Where a robot's arm turns on its shoulder, the cable harness crosses from a fixed duct into the arm. This part bridges the gap and gives the arm's seal something to run on.

- Datum: the duct's outer face, on the shoulder axis; positive into the duct.
- The duct wall is 5 mm thick, with a 90.2 mm bore. On the inside, a 99 mm counterbore has its floor at +4.
- The arm's face is at -3. It holds a 90 × 110 × 7 mm lip seal, from -3 to -10.
- The arm turns through 225° at up to 175°/s; the part stands still.
- A 27 mm harness bends through it and needs 75 mm clear.
- Solvent vapour outside, no greasing. 100 a year.

A seal track has to stay smooth and free of rust for the life of the arm, and here it can't be painted. The sleeve is therefore turned from stainless hollow bar. Rubbing speed is only 3.05 rad/s × 45 mm = 0.14 m/s, so the track needs no hardening.

The sleeve reaches to -11, so the chamfer on its end lies past the seal, and the lip runs on the full 90 mm. A 98 mm flange, 3 mm thick, drops into the duct's counterbore and sets the depth. The 0.1 mm of radial play in the bore takes adhesive, which holds the sleeve and closes the joint.

An 82 mm bore leaves a 4 mm wall and more than the clear width that the harness needs. Its mouths have 1 mm chamfers to spare the cables, and the same chamfer on the track's end opens the seal's lip.

The part in CadQuery (millimetres):

```python
"""Duct sleeve. It carries the harness over the gap at the shoulder (J2), and the lower arm's lip seal runs on it.

Y is the shoulder axis and points into the duct, whose outer face lies at Y = 238.
"""

import cadquery as cq

DUCT_Y = (238, 292)
DUCT_WALL = 5
J2_SEAL, J2_SLEEVE_BORE = (90, 110, 7), 82  # shaft, outside and width of the lip seal round the harness
EAR_Y = (172, 235)

DUCT_SLEEVE_SEAT = DUCT_Y[0] + DUCT_WALL - 1
start, end = EAR_Y[1] - J2_SEAL[2] - 1, DUCT_SLEEVE_SEAT + 3
bore, shaft, flange = J2_SLEEVE_BORE / 2, J2_SEAL[0] / 2, J2_SEAL[0] / 2 + 4

# (radius, station), revolved about the shoulder axis
profile = [
    (bore, start),
    (shaft, start),
    (shaft, DUCT_SLEEVE_SEAT),
    (flange, DUCT_SLEEVE_SEAT),
    (flange, end),
    (bore, end),
]


def outer_corner(edge):
    """True for every edge but the inner corner between shaft and flange."""
    return abs(edge.radius() - shaft) > 0.01 or abs(edge.Center().y - DUCT_SLEEVE_SEAT) > 0.01


result = (
    cq.Workplane("XY")
    .polyline(profile)
    .close()
    .revolve(360, (0, 0, 0), (0, 1, 0))
    .edges("%CIRCLE")
    .filter(outer_corner)
    .chamfer(1)
)
```
